This cover goes over a robot's foot. It protects the foot's frame when the toe hits a stair, and carries no weight.

Datum: the ankle's roll axis, along x, with the toe toward −x and z up.
- Rubber sole: top at z = −27. Outline 215 x 100 mm from x = −113 to 102, with round ends and a waist 86 mm wide.
- Foot plate on it: the same outline, 2.9 mm smaller all round, with its top at z = −22. It has M4 threads at x = −62 and 78, y = 0, for screws that enter 4.5 mm, and ribs up to z = −10.
- The ankle rises through the cover between x = −36 and 55. At the cover's height it reaches 20.1 mm to each side, and it rolls up to 18° about the axis.
- Its screws are turned from above with a hex key.
- 100 a year, indoors.

Knocks on a stair call for something tough and closed at the toe, so the shoe is a cap of PA12, sintered in black with a 2.5 mm wall. Scuffs don't show as they would on paint.

It follows the sole's outline and stands on its rim, which leaves 0.4 mm round the foot plate. The roof's top is at z = 3, well above the ribs, with its edge rounded to 4 mm. The corner inside is sharp, so the wall thins there to 4 − 1.5 x √2 = 1.9 mm.

The opening is 98 x 50 mm. At 18° of roll the ankle's side reaches 20.1 / cos 18° + 3 x tan 18° = 22 mm at the roof's height, so 3 mm remain.

The roof is too high above the plate for short screws. Two 13 mm posts therefore run down from it to the plate, and the M4 heads sit deep inside them on 5.5 mm of nylon. The screws clamp the posts and don't bend the roof.

CAD program (build123d, mm):

```python
"""Shoe."""

import math
from typing import NamedTuple
from build123d import *

LEFT, RIGHT = -1, 1
SIDES = {LEFT: "left", RIGHT: "right"}
SOLE_DROP = 32
CAP = "ISO4762"
SUNK = "ISO10642"
CLEARANCE = {2: 2.2, 2.5: 2.9, 3: 3.4, 4: 4.5, 5: 5.5, 6: 6.6}
HEAD = {2: 3.8, 2.5: 4.5, 3: 5.5, 4: 7, 5: 8.5, 6: 10}


class Screws(NamedTuple):
    """A group of like screws. Each seat lies on the joint face, its z toward the head; grip is the length that is clamped."""
    standard: str
    d: float
    length: float
    grip: float
    seats: tuple

    def on(self, place):
        return self._replace(seats=tuple(place * seat for seat in self.seats))


FOOT_L, FOOT_W, FOOT_H, FOOT_R, TOE = 215, 100, 35, 46, 113
FOOT_WAIST, FOOT_WAIST_R = 86, 100
SOLE_T, FOOT_PLATE_T, SHOE_WALL = 5, 5, 2.5
FOOT_FLOOR = SOLE_T + FOOT_PLATE_T - SOLE_DROP  # top of the foot plate
SHOE_SCREWS = Screws(CAP, 4, 10, 5.5, (Pos(-62, 0, FOOT_FLOOR), Pos(78, 0, FOOT_FLOOR)))


def belt(plane, *pulleys):
    """The outline of a belt run anticlockwise round pulleys (x, y, radius): 0 is a corner, a negative radius a hollow."""
    runs = []
    for (ax, ay, ar), (bx, by, br) in zip(pulleys, pulleys[1:] + pulleys[:1]):
        turn = math.atan2(by - ay, bx - ax) + math.asin(round((ar - br) / math.hypot(bx - ax, by - ay), 12))
        c, s = math.cos(turn), math.sin(turn)
        runs.append(((ax + ar * s, ay - ar * c), (bx + br * s, by - br * c), (c, s)))
    with BuildSketch(plane) as outline:
        with BuildLine():
            for (start, end, way), (onward, _, _) in zip(runs, runs[1:] + runs[:1]):
                if math.dist(start, end) > 0.001:
                    Line(start, end)
                if math.dist(end, onward) > 0.001:
                    TangentArc(end, onward, tangent=way)
        make_face()
    return outline.sketch


def disc(diameter, z0, z1, *places, mode=Mode.ADD):
    with Locations(*[place * Pos(0, 0, (z0 + z1) / 2) for place in places or [Pos()]]):
        Cylinder(diameter / 2, abs(z1 - z0), mode=mode)


def bore(diameter, z0, z1, *places):
    disc(diameter, z0, z1, *places, mode=Mode.SUBTRACT)


def clearance_holes(screws, room=0, play=0.5):
    """Holes in the clamped piece, countersunk or with a counterbore of that room above the grip."""
    bore(CLEARANCE[screws.d], -0.5, screws.grip + room, *screws.seats)
    if screws.standard == SUNK:
        rim, depth = 1.12 * screws.d + 1, 0.62 * screws.d + 1
        with Locations(*[s * Pos(0, 0, screws.grip + 1 - depth / 2) for s in screws.seats]):
            Cone(rim - depth, rim, depth, mode=Mode.SUBTRACT)
    elif room:
        bore(HEAD[screws.d] + play, screws.grip, screws.grip + room, *screws.seats)


def footprint(z, inset=0.0):
    """Round at toe and heel, and waisted between them."""
    x, y, waist, middle = FOOT_L / 2 - FOOT_R, FOOT_W / 2 - FOOT_R, FOOT_WAIST / 2 + FOOT_WAIST_R, FOOT_L / 2 - TOE
    flank = (x, y, FOOT_R), (0, waist, -FOOT_WAIST_R), (-x, y, FOOT_R)
    return belt(Plane.XY.offset(z), *[(middle + side * x, side * y, radius - inset) for side in SIDES for x, y, radius in flank])


rim = SOLE_T - SOLE_DROP
with BuildPart() as shoe:
    extrude(footprint(rim), FOOT_H - SOLE_T)
    fillet(shoe.edges().group_by(Axis.Z)[-1], 4)
    extrude(footprint(rim, SHOE_WALL), FOOT_H - SOLE_T - SHOE_WALL, mode=Mode.SUBTRACT)
    with BuildSketch():
        with Locations((8, 0)):
            RectangleRounded(98, 50, 10)  # passes over the ankle
    extrude(amount=FOOT_H, mode=Mode.SUBTRACT)
    disc(13, 0, FOOT_H - SOLE_T - FOOT_PLATE_T - 1, *SHOE_SCREWS.seats)
    clearance_holes(SHOE_SCREWS, FOOT_H, 1.5)

result = shoe.part
```
